A pump motor standing upright is cooled by a fan on the top end of its shaft. Air enters through a grille above, within 50 mm of the axis. The fan must throw it outward to the cover, which turns it down along the motor's fins.

Heights are from the shoulder where the shaft steps from 17 to 15 mm. The 15 mm seat is 18 mm long, with a flat 6 mm from the axis over its whole length. A circlip groove starts at +14.15 mm; the circlip reaches 10.8 mm from the axis.

Room: the cover's ceiling is at +33.8 mm and its wall at radius 70.8 mm. Four posts start 59.7 mm from the axis and rise to +7 mm. The end shield's top lies 4 mm below the shoulder.

The shaft turns clockwise, seen from above, at 3,400 rpm, for 12,000 hours. Oil and coolant mist get in. We need 3,000 a year.

Air arrives from above and has to leave sideways, so the fan is a disc with nine straight radial blades standing on it. That shape pulls straight out of a two-part mould. PA6-GF30 stands the oil, and the rim runs at only π × 0.114 × 3,400/60 = 20 m/s.

The disc is 114 mm across, 2.7 mm clear of the posts. The blades reach up to +27 mm, 6.8 mm under the ceiling. Toward the hub they fall to 10 mm, which keeps them below the circlip and opens the middle to the incoming air.

The 14 mm hub fits between shoulder and circlip with 0.15 mm to spare. Its bore is 14.9 mm, a press fit, and a flat in it drives the fan.

Disc and blade roots are both 2.2 mm thick so that they cool evenly, with 1.1 mm radii where they meet. The hub is thickest at the flat, which therefore lies between two blades.

The part in CadQuery (millimetres):

```python
"""Fan."""

import math
import cadquery as cq

FAN_SEAT_D = 15
FAN_R = 57
FAN_WALL = 2.2
FAN_HUB_R = 10
FAN_HUB_H = 14
FAN_H = 27
FAN_FLAT = 6
BLADES = 9
FAN_GRIP, FAN_ROOT = 0.1, FAN_WALL / 2  # press fit; radius between blades, disc and hub


def turned(*outline):
    """A solid of revolution about z from corners (r, z) or (r, z, fillet)."""
    points = [p[:2] for p in outline]
    section = cq.Sketch().polygon([*points, points[0]])
    for r, z, round_ in [p for p in outline if len(p) == 3]:
        section = section.reset().vertices(cq.selectors.NearestToPointSelector((r, z, 0))).fillet(round_)
    return cq.Workplane("XZ").placeSketch(section.reset()).revolve(360, (0, 0, 0), (0, 1, 0))


blades = (
    cq.Workplane("XY")
    .polarArray(FAN_HUB_R - 1.5, 180 / BLADES, 360, BLADES)  # the thick wall at the flat lies between two blades
    .rect(FAN_R, FAN_WALL, centered=(False, True))
    .extrude(FAN_H + 1, taper=0.8)  # the turned outline trims the tops to FAN_H
    .intersect(turned((0, 0), (FAN_R - 1.5, 0), (FAN_R - 2, FAN_H, 6), (FAN_R / 2, FAN_H, 4), (FAN_HUB_R + 6, FAN_HUB_H - 4), (0, FAN_HUB_H - 4)))
)

fan = turned((0, 0), (FAN_R, 0), (FAN_R - 0.1, FAN_WALL), (FAN_HUB_R + 0.3, FAN_WALL), (FAN_HUB_R, FAN_HUB_H), (0, FAN_HUB_H))
fan = fan.union(blades)
on_disc = fan.faces().filter(lambda f: abs(f.Center().z - FAN_WALL) < 0.01).val().innerWires()[0].Edges()
on_hub = fan.edges().filter(
    lambda e: FAN_WALL + 1 < e.Center().z < FAN_HUB_H - 1 and math.hypot(e.Center().x, e.Center().y) < FAN_HUB_R + 1
).vals()
fan = fan.newObject([*on_disc, *on_hub]).fillet(FAN_ROOT)

seat = (
    cq.Workplane("XY")
    .circle((FAN_SEAT_D - FAN_GRIP) / 2)
    .extrude(FAN_HUB_H)
    .cut(cq.Workplane("XY").center(FAN_FLAT, 0).rect(5, FAN_SEAT_D, centered=(False, True)).extrude(FAN_HUB_H))
)

result = fan.cut(seat)
```
